A drone's two-blade rotor turns anticlockwise seen from above and needs 18,000 of these folding blades a year. The blade hinges 35 mm from the shaft on an 8 mm shoulder bolt, in a bronze bush 14 mm outside and 6 mm long that is pressed into it. Friction washers 20 mm in diameter bear on the root above and below, and it folds 94° each way. The tip may reach 440 mm from the shaft, with a nominal propeller pitch of 14 inches (356 mm). The rotor lifts 102 N at 2,800 rpm and 218 N at 4,000 rpm, in dust, rain and sun.

At 4,000 rpm the pull matters more than the lift. About 85 g centred 0.195 m from the shaft gives 0.085 × 0.195 × 419² = 2.9 kN. The root is therefore a flat disc, 38 mm across and 6 mm thick, round the bush. Beside the eye 144 mm² remain: 20 MPa on average and about 60 at the hole's edge.

PA6-GF30 is moulded, parted along the leading and trailing edges. The gate is at the heel, so the melt rejoins on the eye's unloaded side. The eye is reamed to 13.95 mm for the press fit.

The chord is widest, 70 mm, at 120 mm from the hinge and tapers to 9 mm at the tip. From about 220 mm off the shaft outward, the angle follows the 356 mm pitch: 14° there, 8° at the tip. Nearer the hinge it peaks at 20.5° and then flattens into the root. The trailing edge is 0.9 mm thick, so that it fills.

CAD program (CadQuery, mm):

```python
"""Blade CCW. The origin is on the hinge's axis, halfway up the root; the shaft is at x = -35, and z points up."""

import math
import cadquery as cq

ROOT_T = 6
ROOT_D = 38
BLADE_EYE = 13.95
BLADE_ROWS = [(5, 35, 5.7, 0, 0), (22, 38, 5.6, 2, 0), (42, 42, 4.8, 12, -1), (75, 57, 4.4, 20.5, -3), (120, 70, 4.4, 18.5, -6), (185, 58, 4.2, 14, -4),
              (265, 45, 3.8, 11, -2), (345, 33, 3.2, 9, -1), (388, 23, 2.4, 8, -2), (405, 9, 1.6, 8, -6)]


def polar(r, degrees):
    return r * math.cos(math.radians(degrees)), r * math.sin(math.radians(degrees))


def chord_point(row, along, side=0):
    """A point of a blade's section, `along` its chord from the leading edge: on the camber line, the back (1) or the face (-1)."""
    x, chord, thick, pitch, sweep = row
    half = (thick - 0.9) * 1.3 * math.sqrt(max(along, 0)) * (1 - along) + 0.45 * min(1, math.sqrt(max(along, 0) / 0.04))
    u, v = chord * (0.5 - along), chord * 0.14 * along * (1 - along) * min(1, pitch / 6) + side * half
    c, s = polar(1, pitch)
    return cq.Vector(x, sweep + u * c - v * s, u * s + v * c)


eye = BLADE_EYE

stations = (1, 0.8, 0.6, 0.4, 0.25, 0.12, 0.04)
sections = []
for row in BLADE_ROWS:
    points = [*(chord_point(row, t, 1) for t in stations), chord_point(row, 0), *(chord_point(row, t, -1) for t in reversed(stations))]
    steps = [0, 2, 4, 6, 7.5, 8.9, 9.9, 10.7, 11.5, 12.5, 13.9, 15.4, 17.4, 19.4, 21.4]
    sections.append(cq.Wire.assembleEdges([cq.Edge.makeSpline(points, parameters=steps), cq.Edge.makeLine(points[-1], points[0])]))
r, h = ROOT_D / 2, ROOT_T / 2
blade = cq.Workplane(obj=cq.Solid.makeLoft(sections))
root = (
    cq.Workplane("XZ")
    .polyline([(0, -h), (-(r - 0.08), -h), (-r, 0), (-(r - 0.08), h), (0, h)])
    .close()
    .revolve(360, (0, 0, 0), (0, 1, 0))
)

result = blade.union(root).cut(cq.Workplane("XY").circle(eye / 2).extrude(ROOT_T, both=True))
```
